Behind each drive wheel of an indoor robot, a small infrared sensor watches for stair edges. It has to be carried below the chassis plate.
- Datum: the underside of the plate, which is 5 mm thick. The plate has a 10 mm hole for the lead and a 3.4 mm hole 12 mm to each side of it.
- The sensor has a 32 x 12 mm flange, 2 mm thick, with the same two screw positions. It is 10 mm high. Its window is 7 mm below the flange's seat and looks outward, 30 degrees below level.
- The skirt's inner face is 39 mm from the window, and its lower edge is 90 mm below the datum. The line of sight must clear that edge by 8 mm.
- Nothing may hang lower than the skirt.
- The 3 mm lead must not rub on the plate's cut edge. 200 a year.

How far down? Over 39 mm the line of sight falls 22 mm, so the seat must be at least 90 + 8 - 22 - 7 = 69 mm below the plate. The 10 mm sensor limits it to 80. I choose 71 mm, which clears the skirt's edge by about 10 mm and keeps the sensor 9 mm above it.

The leg is a 32 x 14 mm block with rounded corners, as wide as the sensor's flange. A 7 mm bore runs through it for the lead. On top a 9.6 mm spigot passes through the plate's hole and stands 1 mm above it, so the lead touches only nylon.

Both ends have 2.3 mm pilot holes, 13 mm deep, for thread-forming screws. Sintered PA12 takes these directly, needs no tool, and makes the long bore and the spigot in one piece.

The model, in FreeCAD:

```python
"""Sensor leg. Brings a drop sensor down to the skirt's edge. The lead runs through it, and its spigot lines the hole in the chassis.

Drawn upside down: the origin lies on the plate's underside, and z points down to the sensor.
"""

import FreeCAD as App
import Part
from FreeCAD import Vector

PLATE = 5
DROP_LEG, DROP_SCREW, DROP_HOLE = (32, 14, 71), 12, 10
TAPPING_PILOT = 2.3
UP, DOWN = Vector(0, 0, 1), Vector(0, 0, -1)


def on(spots, z, way=UP):
    return [(Vector(x, y, z), way) for x, y in spots]


def sink(part, places, d, depth):
    """Holes in the part, from each place inward."""
    return part.cut([Part.makeCylinder(d / 2, depth, point, way * -1) for point, way in places])


DROP_SPOTS = [(-DROP_SCREW, 0), (DROP_SCREW, 0)]

ends = on(DROP_SPOTS, 0, DOWN) + on(DROP_SPOTS, DROP_LEG[2])
leg = Part.makeBox(*DROP_LEG, Vector(-DROP_LEG[0] / 2, -DROP_LEG[1] / 2, 0))
leg = leg.makeFillet(4, [e for e in leg.Edges if abs(e.Length - DROP_LEG[2]) < 1e-6])
leg = leg.fuse(Part.makeCylinder(DROP_HOLE / 2 - 0.2, PLATE + 1, Vector(0, 0, 0), DOWN)).removeSplitter()
leg = sink(leg, on([(0, 0)], DROP_LEG[2]), DROP_HOLE - 3, DROP_LEG[2] + PLATE + 1)
leg = sink(leg, ends, TAPPING_PILOT, 13)

result = leg.removeSplitter()
Part.show(result)
```
